An ejector set moves 30 mm between two spacers 184 mm apart in a mould 450 mm long, and this plate, screwed on top of a driven plate, traps the heads of its pins. From the plate's centre these are ten 5 mm pins with 10 x 3 mm heads, at x ±31 and ±109 on y 17 and −3 and at (±70, 4); four 20 mm return pins with 26 x 8 mm heads at (±194, ±71), each with a spring round it pressing down with up to 0.5 kN; and two 28 mm guide bushes with 32 x 5 mm heads at (±194, 0). Fixed 40 mm columns at (±70, ±55) pass through, as do 14 mm ways for a key at (±135, 0) and (±50, 0). Six M8 screws come up through the driven plate at (±210, ±35) and (0, ±70), and an M6 screw holds a switch striker on the end face at x 223, at y −79 and half the plate's height. Stop blocks at (±28, ±45) take 40 kN between them; we need ten plates a year.

Nothing slides on this plate itself, so plain C45 will do, milled and drilled to 446 x 180 x 20 mm. That leaves 2 mm to each spacer.

The pins are guided by the mould above, not here. Their holes are therefore 0.5 mm larger than the pins, and the head seats 1 mm wider and 0.05 mm deeper than the heads, so each pin can find its own line. The bushes do locate the set, and their holes are bored to 28 mm.

The thickness follows from the return pins: an 8.05 mm seat leaves about 12 mm of steel under each spring. Holes of 42 mm clear the columns by 1 mm all round.

Six M8 threads take the screws from the driven plate, four M6 threads hold the stop blocks, and one more M6 thread in the end face takes a switch striker.

The model, in CadQuery:

```python
"""Pin plate."""

import cadquery as cq


def four(x, y):
    return [(-x, -y), (x, -y), (x, y), (-x, y)]


def pair(x, y):
    return [(-x, y), (x, y)]


PLAY = 0.05
PITCH = {6: 1}
CBORE = {8: 14}
LENGTH = 450
CAVITIES = [-109, -31, 31, 109]
DROPS = pair(70, 4)
INSERT_SCREWS = pair(135, 0) + pair(50, 0)
EJECTOR_L = LENGTH - 4
EJECTOR_W = 180
PIN_PLATE_T = 20
EJECTOR_SCREWS = four(210, 35) + [(0, -70), (0, 70)]
PIN_D = 5
PIN_HEAD_D = 10
PIN_HEAD_T = 3
HEX_PINS, NECK_PINS = [(x, 17) for x in CAVITIES], [(x, -3) for x in CAVITIES]  # under the hexagon and the neck of each moulded hose connector; none marks its tube, on which the hose seals
PINS = HEX_PINS + NECK_PINS + DROPS
RETURN_D, RETURN_HEAD_D, RETURN_HEAD_T, RETURNS = 20, 26, 8, four(194, 71)
GUIDES = pair(194, 0)
BUSH_D = 28
BUSH_HEAD_D = 32
BUSH_HEAD_T = 5
SUPPORT_D = 40
SUPPORTS = four(70, 55)
LIMITS = four(28, 45)
STRIKER_Y = -79
STRIKER_THREAD = 14


def tap_drill(size):
    return round(size - PITCH[size], 1)


def drill_depth(size, depth):
    return depth + 3 * PITCH[size]


PIN_PLATE_SEATS = [(PINS, PIN_D + 0.5, PIN_HEAD_D + 1, PIN_HEAD_T),
                   (RETURNS, RETURN_D + 0.5, RETURN_HEAD_D + 1, RETURN_HEAD_T),
                   (GUIDES, BUSH_D, BUSH_HEAD_D + 1, BUSH_HEAD_T)]

plate = (
    cq.Workplane("XY")
    .box(EJECTOR_L, EJECTOR_W, PIN_PLATE_T, centered=(True, True, False))
    .pushPoints(SUPPORTS).circle((SUPPORT_D + 2) / 2).cutBlind(PIN_PLATE_T)
    .pushPoints(INSERT_SCREWS).circle(CBORE[8] / 2).cutBlind(PIN_PLATE_T)
)

for points, d, head_d, head_t in PIN_PLATE_SEATS:
    plate = (
        plate
        .pushPoints(points).circle(d / 2).cutBlind(PIN_PLATE_T)
        .pushPoints(points).circle(head_d / 2).cutBlind(head_t + PLAY)
    )

plate = (
    plate
    .pushPoints(EJECTOR_SCREWS).circle(8 / 2).cutBlind(PIN_PLATE_T)
    .pushPoints(LIMITS).circle(6 / 2).cutBlind(PIN_PLATE_T)
)

STRIKER_HOLE = cq.Workplane("YZ", origin=(EJECTOR_L / 2, STRIKER_Y, PIN_PLATE_T / 2))
thread = STRIKER_HOLE.circle(6 / 2).extrude(-STRIKER_THREAD)
drill = STRIKER_HOLE.circle(tap_drill(6) / 2).extrude(-drill_depth(6, STRIKER_THREAD))

result = plate.cut(thread).cut(drill)
```
